- Covers the cut end of a rubber safety edge on a mobile robot's side, and takes scrapes there.
- Datum: the skirt's outer face, at the block's lower edge and mid-length.
- Skirt: 2 thick sheet; fixings can be reached from inside only.
- Floor plate: right behind the skirt, from 4 to 12 up.
- Safety edge: ends 23 to one side, stands 14 proud, and reaches from 2 below the datum to 20 above.
- The block may stand out at most 35.
- Load: 600 N along the skirt, the most the wheels can push.
- Used on both sides and at both ends, 800 a year in all.

Scrapes must meet the block before the rubber, so it stands 30 mm out against the edge's 14. It is 23 mm high, which covers the edge's top. It is milled from 6061: solid, light, and easily powder-coated.

The foot is 46 mm long, so it meets the end of the rubber and spreads the force over the thin skirt. The flanks taper to a face of 36 mm. Plan corners are rounded to 1.5 mm and the top edge is chamfered 0.8.

Two M4 screws come from inside into blind threads 10 mm deep, so nothing shows. They sit 17 mm up, not at mid-height: there a 7 mm head clears the floor plate by 1.5 mm.

A scrape of 600 N at 30 mm is 18 N m. Tipping about the end of the foot, it pulls the farther screw with about 470 N, which is little for an M4.

The part in build123d (millimetres):

```python
"""Bumper end block."""

from collections import namedtuple
from build123d import *

BLOCK_PROUD = 30
BLOCK_L = 46
BLOCK_FACE = 36
BLOCK_Z = 32
BLOCK_H = 23
BLOCK_SCREWS, BLOCK_SCREW_Z = (-9, 9), 49  # from inside
PITCH = {3: 0.5, 4: 0.7, 5: 0.8, 6: 1, 8: 1.25, 16: 1.5, 22: 1.5, 40: 1.5}
Bore = namedtuple("Bore", "at along d depth kind sink", defaults=("drill", 0))


def drill(holes):
    """Cuts the holes from the part that is being built."""
    tools = []
    for h in holes:
        place = Plane(h.at, z_dir=h.along)
        lead = 0.6 if abs(h.along[2]) < 0.999 else 0
        tools.append(Solid.make_cylinder(h.d / 2, h.depth + lead, place.offset(-lead)))
        if h.kind == "blind":
            tools.append(Solid.make_cylinder((h.d - PITCH[h.d]) / 2, h.depth + 2 * PITCH[h.d], place))
        if h.sink:
            tools.append(Solid.make_cone(h.sink / 2 + 0.2, h.d / 2, (h.sink - h.d) / 2 + 0.2, place.offset(-0.2)))
    add(tools, mode=Mode.SUBTRACT)


BLOCK_TAPS = [Bore((x, 0, BLOCK_SCREW_Z - BLOCK_Z), (0, -1, 0), 4, 10, "blind") for x in BLOCK_SCREWS]
BLOCK_EDGE = 0.8


def end_block_outline():
    """Its plan, with the skirt on y = 0."""
    with BuildSketch() as plan:
        Polygon((-BLOCK_FACE / 2, -BLOCK_PROUD), (BLOCK_FACE / 2, -BLOCK_PROUD), (BLOCK_L / 2, 0), (-BLOCK_L / 2, 0), align=None)
        fillet(plan.vertices(), 1.5)
    return plan.sketch


with BuildPart() as block:
    extrude(end_block_outline(), BLOCK_H, dir=(0, 0, 1))
    chamfer(block.edges().group_by(Axis.Z)[-1], BLOCK_EDGE)
    drill(BLOCK_TAPS)

result = block.part
```
